Design the piston rod for a 20 mm gripper cylinder with a 15 mm stroke. Zero is the rod's seat in the crosshead; measure rearward.

- **Crosshead:** an 8 mm recess reaches 2 mm back from zero. An M5 thread 8 mm long runs forward from zero.
- **Guide and seal:** 8 mm bronze bush, and a lip seal that the rod's front end is pushed through at assembly.
- **Magnet carrier:** starts at 46.0 mm, 7.2 mm long, 6 mm bore. It must be clamped.
- **Piston:** follows directly, with a 6 mm pilot 2.3 mm deep, then M5 thread down to 11 mm from its face.

The air pushes with 251 N and pulls with 211 N at 8 bar. If one jaw is blocked at that pressure, expect up to 720 N sideways at the crosshead, 26 mm ahead of the bush. Both threads are tightened to 1.5 N m. The supply air may be damp. 5,000 a year.

A rod that slides in a seal and may meet damp air should be hard, smooth and rustproof. I choose stainless 420, turned, tempered and ground.

The shaft is 7.97 mm, for 0.03 mm of play in the bush. A blocked jaw bends it there with at most 720 × 26 = 19 N m, or about 380 MPa, which tempered 420 takes. Behind the shaft a 5.98 mm shank, 9.2 mm long, carries the magnet carrier and enters the piston by 2 mm. The shoulder between the two clamps the carrier.

Both ends are M5 studs with a 3.8 mm relief, so that the shoulders seat fully. That relief is the smallest section, 11.3 mm². Tightening to 1.5 N m puts about 1,500 N on it, or 130 MPa. The air's pull is far below that preload.

The front starts at 7 mm and widens at 30°, so it opens the seal's lip without cutting it. There are no spanner flats, because they would run over the seal.

The model, in build123d:

```python
"""Rod. The front shoulder lies on z = 0."""

import math
from build123d import *

M5 = 5
M5_RELIEF_D, M5_RELIEF_W = 3.8, 1.6  # thread relief before a shoulder
SEAL_LEAD = 30  # angle of the lead-ins that seals pass
BORE_X = 15
ROD_D = 8
PIVOT_X, PIVOT_PITCH = -57.5, 13.5
PIN_PLAY = 0.03  # running clearance, taken off the shafts
PILOT_PLAY = 0.02  # locating clearance, taken off the shafts
JAW_OPEN = 18
TAIL_L, TAIL_ANGLE = 28.5, 35.5
LINK_L, HEAD_PITCH = 16, 16.4  # between the link's eyes, and between the crosshead's pins
HEAD_L = 8
HEAD_PILOT = 2  # recess that centres the rod
STROKE = 15  # between the bumpers
BUMPER_T = 2
MAGNET_L = 4
MAGNET_PLAY = 0.2
CARRIER_FLANGE = 3
PILOT_D, PILOT_L = 6, 2  # the rod's shank, and how far it enters the piston
FRONT_STUD, REAR_STUD = 6.8, 7.8  # M5 ends of the rod
ROD_NOSE_D = 7  # the rod's lead-in starts inside the seal's lip, and no edge follows it


def polar(length, angle):
    return Vector(length * math.cos(math.radians(angle)), length * math.sin(math.radians(angle)))


def tan(angle):
    return math.tan(math.radians(angle))


def toggle(opening):
    """For jaws that stand so many degrees open: the knuckle on the -Y side, and the X of the crosshead."""
    knuckle = Vector(PIVOT_X, -PIVOT_PITCH / 2) + polar(TAIL_L, opening - TAIL_ANGLE)
    return knuckle, knuckle.X + math.sqrt(LINK_L**2 - (knuckle.Y + HEAD_PITCH / 2) ** 2)


KNUCKLE, HEAD_X = toggle(JAW_OPEN)
CARRIER_X = BORE_X + STROKE + BUMPER_T
CARRIER_L = CARRIER_FLANGE + MAGNET_L + MAGNET_PLAY
ROD_X = HEAD_X + HEAD_L / 2 - HEAD_PILOT  # the rod's front shoulder
ROD_L = CARRIER_X - ROD_X
SHANK_L = CARRIER_L + PILOT_L


def turned(*outline, on=Plane.XY):
    """Revolves a half section, given as (diameter, z), about the Z of a plane."""
    with BuildSketch(Plane(on.origin, on.x_dir, -on.y_dir), mode=Mode.PRIVATE) as half:
        Polygon(*[(d / 2, z) for d, z in outline], align=None)
    return revolve(half.sketch, Axis(on.origin, on.z_dir), mode=Mode.PRIVATE)


def rod_stud(length):
    """An M5 stud with its relief, from a shoulder on z = 0 up."""
    tip = (M5 - M5_RELIEF_D) / 2
    return turned((0, 0), (M5_RELIEF_D, 0), (M5_RELIEF_D, M5_RELIEF_W), (M5, M5_RELIEF_W), (M5, length - tip), (M5_RELIEF_D, length), (0, length))


# The lathe's centre hole stays in the rear stud; it is left off here
d, shank = ROD_D - PIN_PLAY, PILOT_D - PILOT_PLAY
shaft = turned((0, 0), (ROD_NOSE_D, 0), (d, (d - ROD_NOSE_D) / 2 / tan(SEAL_LEAD)), (d, ROD_L), (shank, ROD_L),
               (shank, ROD_L + SHANK_L - (shank - M5) / 2), (M5, ROD_L + SHANK_L), (0, ROD_L + SHANK_L))
front, rear = rod_stud(FRONT_STUD), rod_stud(REAR_STUD)
with BuildPart() as rod:
    add(shaft)
    add(front, rotation=(180, 0, 0))
    with Locations((0, 0, ROD_L + SHANK_L)):
        add(rear)

result = rod.part
```
